- Joins a stepper motor to the end of a screw slide and keeps shaft and screw in line. Datum: shaft axis and motor face.
- Motor: 42 mm square, 22 mm pilot, M3 threads 4.5 mm deep on a 31 mm square.
- The slide's end plate has its face 25 mm ahead of the motor and a 26 mm bore, 7 mm deep. Four M3 screws come through it from the slide's side and end in the motor.
- Between them turns a coupling, 19 mm across, from 8 to 32 mm ahead of the motor face. Its motor-side set screw sits at 13 mm and must be tightened after assembly.
- The slide's back is 21 mm below the axis; nothing may go lower.
- Torque 0.37 N m. The slide's bearings take the thrust.
- Three per machine, 30 a year.

Alignment is the whole job; strength hardly matters. The torque of 0.37 N m puts about 4 N on each of the four screws.

I mill the housing from a 6061-T6 block, 52 x 44 x 28 mm with its spigot. One 22 mm bore runs right through. At one end it takes the motor's pilot, and further in it leaves 1.5 mm round the 19 mm coupling. At the other end a spigot, 3 mm long and 0.03 under 26, enters the end plate. Pilot and spigot centre the motor, so the screws can pass through plain 3.4 mm holes and do nothing but clamp the stack.

A 6.5 mm hole in the top, 13 mm from the motor face, stands over the coupling's set screw. The fitter turns the shaft until the screw shows and tightens it with a key. The underside lies 21 mm below the axis, level with the slide's back.

The part in CadQuery (millimetres):

```python
"""Motor housing. Takes the NEMA 17 pilot and hole square; a key reaches the coupling through its top.
The motor face lies at y = 0 and the underside at z = 0, so the shaft axis is at z = 21. MOTOR_FACE is counted from the far side of the slide's end plate, where the coupling ends."""

import cadquery as cq

CLEAR = {2.5: 2.9, 3: 3.4, 4: 4.5, 5: 5.5}
FIT = 0.03  # comes off the spigot's diameter
LEAD_IN = 0.5
AXIS = 21
END_T = 7
MOUNT_W, MOUNT_H, MOUNT_L, MOUNT_SPIGOT = 52, 44, 25, 26
MOTOR_HOLES = 31
MOTOR_PILOT = 22
MOTOR_FACE = -END_T - MOUNT_L
COUPLING_L, COUPLING_SET = 24, 5

spigot = (
    cq.Workplane("XZ", origin=(0, MOUNT_L, AXIS))
    .circle((MOUNT_SPIGOT - FIT) / 2)
    .extrude(-3)
    .faces(">Y")
    .chamfer(LEAD_IN)
)

key_hole = (
    cq.Workplane("XY", origin=(0, COUPLING_SET - COUPLING_L - MOTOR_FACE, AXIS))
    .circle(6.5 / 2)
    .extrude(MOUNT_H - AXIS)
)

piece = (
    cq.Workplane("XY")
    .box(MOUNT_W, MOUNT_L, MOUNT_H, centered=(True, False, False))
    .edges("|Y")
    .fillet(2)
    .union(spigot)
    # An H7 seat with its lead-in.
    .faces("<Y")
    .workplane(origin=(0, 0, AXIS))
    .hole(MOTOR_PILOT)
    .faces("<Y")
    .edges(cq.selectors.RadiusNthSelector(-1))
    .chamfer(LEAD_IN)
    .faces("<Y")
    .workplane(origin=(0, 0, AXIS))
    .rarray(MOTOR_HOLES, MOTOR_HOLES, 2, 2)
    .hole(CLEAR[3])
    .cut(key_hole)
)

result = piece
```
